- Body of the electromagnet that pulls a floating shaft's steel disc downward with 90 N. It also holds two sensors.
- Datum: its upper face, mm. The disc, Ø66, spins 0.4 above.
- A nut of Ø24 under the disc turns with the shaft, down to −11.6.
- Sensors: M5 × 0.5, thread 8.5 long, one on the axis and one 10 off it, with tips at −12.5.
- Coil on its bobbin: Ø44.1 inside, Ø57.4 outside, 12 high. Its lead leaves at 315°.
- A spacer ring, Ø68 to Ø103, lies on the face, with three M5 screws on Ø94 from 30° going up through both.
- Four wire bundles come down at 45°, 135°, 225° and 315°, from radius 38 outward. The part must come off without undoing them.
- It goes in through a bore of Ø104; cover at −34. 400 a year.

The body has to carry magnetic flux, so it is turned from mild steel S235 and nickel plated.

A groove from radius 22 to 29, 12.5 mm deep, takes the coil. It leaves an inner pole of 990 mm² and, under the disc, an outer one of about 780 mm². For 90 N the gap needs roughly √(2 × 1.26e-6 × 90 / 0.00177) = 0.36 T, far from saturation. The 8.5 mm of steel under the groove closes the circuit.

The nut turns in a bore of Ø26 with 1 mm round it. The bore is 15 mm deep and ends in a floor 6 mm thick, which holds both sensors; they stand 2.5 mm out of it, 0.9 mm from the shaft's end and the nut. Total height is 21 mm.

Four slots, 8 mm wide and open to the rim, let the cup draw off past the wires. A narrower slot leads the coil's own lead into one of them.

CAD program (OpenSCAD, mm):

```openscad
// Lower cup.

$fn = 180;

m5_clearance_d = 5.5;
ducts = [37, 4, 45];        // radius, count, start angle
cup_r = 51.5;
cup_bore_r = 13;
cup_screws = [47, 3, 30];   // radius, count, start angle
lower_cup_h = 21;
cup_floor_t = 6;
coil_groove = [22, 29, 12.5];   // inner radius, outer radius, depth
lead_slot_w = 6;
lead_slot_angle = 315;
wire_slot_w = 8;
cup_slot_r = 38;
probe_d = 5;
probe_x = [0, -10];
eps = 0.01;

lower_cup = [
    [0, -lower_cup_h], [cup_r, -lower_cup_h], [cup_r, 0],
    [cup_bore_r, 0], [cup_bore_r, cup_floor_t - lower_cup_h], [0, cup_floor_t - lower_cup_h]
];

module polar(r, count, start) {
    for (i = [0 : count - 1])
        rotate(start + i * 360 / count)
            translate([r, 0])
                children();
}

// Screw holes and wire slots, right through the cup.
module cup_holes(slot_r) {
    linear_extrude(2 * (lower_cup_h + 1), center = true) {
        polar(cup_screws[0], cup_screws[1], cup_screws[2])
            circle(d = m5_clearance_d);
        polar(cup_r, ducts[1], ducts[2])
            hull()
                for (side = [-1, 1])
                    translate([side * (cup_r - slot_r), 0])
                        circle(d = wire_slot_w);
    }
}

// Ring for the coil, with a slot that leads its wires outward.
module coil_cutter() {
    linear_extrude(2 * coil_groove[2], center = true)
        difference() {
            union() {
                circle(coil_groove[1]);
                rotate(lead_slot_angle)
                    translate([0, -lead_slot_w / 2])
                        square([ducts[0], lead_slot_w]);
            }
            circle(coil_groove[0]);
        }
}

module make_cup(section) {
    difference() {
        rotate_extrude()
            polygon(section);
        coil_cutter();
        cup_holes(cup_slot_r);
    }
}

difference() {
    make_cup(lower_cup);
    for (x = probe_x)
        translate([x, 0, -lower_cup_h - eps])
            cylinder(d = probe_d, h = lower_cup_h + 2 * eps);
}
```
